One small pin is wanted for six joints of a flying toy, so that the bench stocks a single size.

- Four joints: a link 1.2 mm thick turns on the pin and loads it with 5.4 N, reversing 14.5 times a second.
- Two joints: a rudder eye 1 mm thick swings on it, almost unloaded. These two stand above and below a 3 mm magnet centred on the hinge, with seats starting 6 mm from its middle. They must not pull on it.
- Eyes are bored to suit.
- Seats are unfilled plastic bosses, 2.3 to 2.5 mm across and bored to suit. The shallowest is 2.45 mm deep, and nothing may stand out behind it.
- The pin must keep its eye on and leave it free, without adjustment.
- 600,000 a year.

The magnet settles the material: annealed 304 stainless is hardly magnetic. It cannot be hardened by heat, but the load does not ask for it. With the link against the head, its middle is 0.8 mm from the seat; 5.4 N then gives 4.3 N mm, or 44 MPa in a 1 mm shank.

Cold heading forms head, journal and shank from wire, which suits 600,000 a year. It also makes 304 somewhat magnetic, so the finished pins are annealed. Soft, they still yield only at about 200 MPa.

The journal is 1.3 mm across and 1.4 mm long. That leaves 0.2 mm of float for the link and 0.4 mm for the rudder's eye. Its shoulder stops on the boss, so the float comes right when the pin is pushed home. The head is 1.9 mm across and 0.4 mm thick.

The 1 mm shank leaves about 0.65 mm of plastic round it in the smallest boss. It is 2.2 mm long, so it ends inside the shallowest seat, and its tip is bevelled. It is pressed into a 0.95 mm bore and knurled to grip there; the model draws it plain.

The model, in FreeCAD:

```python
"""Short pin."""

import math
import FreeCAD as App
import Part
from FreeCAD import Vector


def tan(a):
    return math.tan(math.radians(a))


PLAY = 0.1  # end float
LINK_T = 1.2
SHORT_PIN = (1.3, 1, 2.2)
PIN_HEAD_LAP, PIN_HEAD_T, PIN_POINT = 0.3, 0.4, 0.3
SHORT_JOURNAL = LINK_T + 2 * PLAY


def pin_profile(upper, upper_d, lower_d, lower):
    """Radius and height, from the top of the head round to the point; z = 0 is under the head."""
    head, length = upper_d / 2 + PIN_HEAD_LAP, upper + lower
    return [(0, PIN_HEAD_T), (head - PIN_HEAD_T / 2, PIN_HEAD_T), (head, PIN_HEAD_T / 2), (head, 0), (upper_d / 2, 0), (upper_d / 2, -upper), (lower_d / 2, -upper),
            (lower_d / 2, PIN_POINT - length), (lower_d / 2 - PIN_POINT * tan(30), -length), (0, -length)]


def pin(*sizes):
    points = [Vector(r, 0, z) for r, z in pin_profile(*sizes)]
    face = Part.Face(Part.makePolygon(points + points[:1]))
    return face.revolve(Vector(0, 0, 0), Vector(0, 0, 1), 360)


result = pin(SHORT_JOURNAL, *SHORT_PIN)
Part.show(result)
```
